A lifting frame stands on a rover's deck, and at each of its four feet one of these holds the frame's plate off the deck.
- The gap between deck and plate is 8 mm, and both faces are flat aluminium.
- An M5 screw passes down through the plate and this part into a thread in the deck.
- If one lifting wire carries its proof pull alone, a foot sees up to 235 N of pull or 90 N of push. The screw's own clamping force, about 3 kN, is far larger.
- The frame comes off now and then, so these parts get handled and mustn't be fiddly.
- Twelve a year.

Since the screw clamps with about 3 kN, the spacer is always squeezed and the lifting load only eases that a little. What counts is the pressure on the aluminium faces above and below.

I make it 15 mm across with a 5.5 mm hole for the M5. After 0.3 mm chamfers each end has about 134 mm², so 3 kN presses at 22 MPa and marks neither deck nor plate. A sleeve hardly wider than the screw would carry the load as well, but it would dig in and tilt more easily.

The length is the gap, 8 mm. It is turned from 6061 bar in two chuckings, so both ends are faced, and anodised black. The two ends are alike, so it can't go in the wrong way round.

The model, in FreeCAD:

```python
"""Frame spacer."""

import FreeCAD as App
import Part
from FreeCAD import Vector

CLEAR = {2: 2.4, 2.5: 2.9, 3: 3.4, 4: 4.5, 5: 5.5}
DECK_Z = 374
DECK_T = 3
CROSS_Z = 385


def sleeve(inner, outer, length, edge=0.3):
    piece = Part.makeCylinder(outer / 2, length).cut(Part.makeCylinder(inner / 2, length))
    rims = [e for e in piece.Edges if isinstance(e.Curve, Part.Circle)]
    return piece.makeChamfer(edge, rims)


def make_frame_spacer():
    return sleeve(CLEAR[5], 15, CROSS_Z - DECK_Z - DECK_T)


result = make_frame_spacer()
Part.show(result)
```
